We need the front side plate of a welded bracket that holds up the long beam of a take-out robot. The beam overhangs to one side, and the bracket shortens that overhang.

Take x = 0, z = 0 at the plate's lower inboard corner. It stands on a steel base plate that reaches from x -38 to 298. At z 366 it meets a flat bar under the beam, from x 0 to 1,015. Cross plates join it to the rear side plate: two at x 6 and x 258 over the full height, one at x 528 hanging 173 down from z 366, and one at x 818 hanging 73 down.

At x 297 the pair of side plates carries 3.3 kN m, falling toward the outer end. Nothing stands below the bracket beyond the base. Painted machine, indoors, 500 a year.

A bracket loaded at its outer end needs most depth at its foot, so the plate tapers. It is 366 mm high over the base, steps up 73 mm where the base ends, then rises at 17° toward a depth of about 73 mm at the tip, where the 40 mm radius leaves an end edge 44 mm high.

The section just past the base carries the most moment. It is 293 mm deep, and half the moment gives 1,650,000 x 6/(5 x 293²) = 23 MPa in 5 mm steel. With the load at the outer end, the taper weakens the plate faster than the moment falls, and the stress peaks near x 775. There the plate is 147 mm deep and carries 1,650,000 x 240/718 = 552,000 N mm, which gives 552,000 x 6/(5 x 147²) = 31 MPa, against a yield point of 235 MPa. Thickness is therefore not a matter of strength. The cross plates keep so thin a sheet from buckling, and the slope leaves enough depth for each: 222 mm at x 528 and 134 mm at x 818.

S235 welds readily to base, bar and cross plates. The laser cuts the whole outline in one pass, so the slope and the two 40 mm radii need no further work. The radius at the step also spares that inner corner a sharp notch.

CAD program (FreeCAD, mm):

```python
"""Front cheek: the front side plate, drawn flat. The brief's z is y here, and the thickness runs along z."""

import math
import FreeCAD as App
import Part
from FreeCAD import Vector

PEDESTAL_H = 360
PLATE_T = 12
BEAM_H = 100
BEAM_TOP = 850
BEAM_BOTTOM = BEAM_TOP - BEAM_H
SUPPORT_Z = PEDESTAL_H + PLATE_T
SUPPORT_L, SUPPORT_FOOT_L, SUPPORT_KNEE, SUPPORT_SLOPE, SUPPORT_R = 1015, 297, 73, 17, 40
CHEEK_T = 5
SUPPORT_H = BEAM_BOTTOM - PLATE_T - SUPPORT_Z


def outline(corners):
    """A face through corners (u, v) or (u, v, radius)."""
    points = [Vector(c[0], c[1], 0) for c in corners]
    bends = []
    for i, c in enumerate(corners):
        p = points[i]
        if len(c) > 2:
            back = (points[i - 1] - p).normalize()
            ahead = (points[(i + 1) % len(points)] - p).normalize()
            half = back.getAngle(ahead) / 2
            setback = c[2] / math.tan(half)
            middle = p + (back + ahead).normalize() * (c[2] / math.sin(half) - c[2])
            bends.append((p + back * setback, middle, p + ahead * setback))
        else:
            bends.append((p,))
    edges = []
    for i, bend in enumerate(bends):
        edges.append(Part.LineSegment(bends[i - 1][-1], bend[0]).toShape())
        if len(bend) > 1:
            edges.append(Part.Arc(*bend).toShape())
    return Part.Face(Part.Wire(edges))


tip = SUPPORT_KNEE + (SUPPORT_L - SUPPORT_FOOT_L) * math.tan(math.radians(SUPPORT_SLOPE))
cheek = outline([
    (0, 0),
    (SUPPORT_FOOT_L, 0),
    (SUPPORT_FOOT_L, SUPPORT_KNEE, SUPPORT_R),
    (SUPPORT_L, tip, SUPPORT_R),
    (SUPPORT_L, SUPPORT_H),
    (0, SUPPORT_H),
]).extrude(Vector(0, 0, CHEEK_T))

result = cheek
Part.show(result)
```
